- Keeps a 3.6 kg desktop scanner from sliding and its plastic feet off the desk.
- Sits on the flat underside of a moulded ABS foot. The smallest foot face is 23.5 x 24.5 mm, with corners of about 1 mm radius.
- The foot's face must stay at least 1 mm above the desk, clear of grit.
- Worst load on one pad: about 60 N, when a hand pushes with 50 N on the scanner's glass over one corner; the rest is the pad's share of the weight.
- Indoor use, 10 to 35 °C, on painted or varnished desks.
- Four to a scanner, 160,000 a year.

The pad has to grip, carry 60 N and keep the foot 1 mm off the desk. Rubber does the first, and a flat piece is enough for the rest, so it is die cut from adhesive-backed sheet. At 160,000 a year that needs only a steel-rule die, and the backing replaces screws or a moulded plug. Ordinary black rubber can stain paint and varnish, so the sheet must be a non-staining grade.

It measures 21.5 x 22.5 mm, which leaves a 1 mm margin all round on the smallest foot face, so a pad stuck on slightly askew doesn't overhang and peel. The corners have 1 mm radii. The pressure is 60 / (21.5 x 22.5) = 0.12 MPa, which squeezes soft rubber by only a few hundredths of a millimetre. The 1.5 mm thickness therefore keeps its clearance.

CAD program (CadQuery, mm):

```python
"""Foot pad."""

import cadquery as cq

FOOT_W = 25
FOOT_L = 26
FOOT_PAD_T = 1.5

length = FOOT_W - 3.5
width = FOOT_L - 3.5
thickness = FOOT_PAD_T
radius = 1

result = (
    cq.Workplane("XY")
    .box(length, width, thickness, centered=(True, True, False))
    .edges("|Z")
    .fillet(radius)
)
```
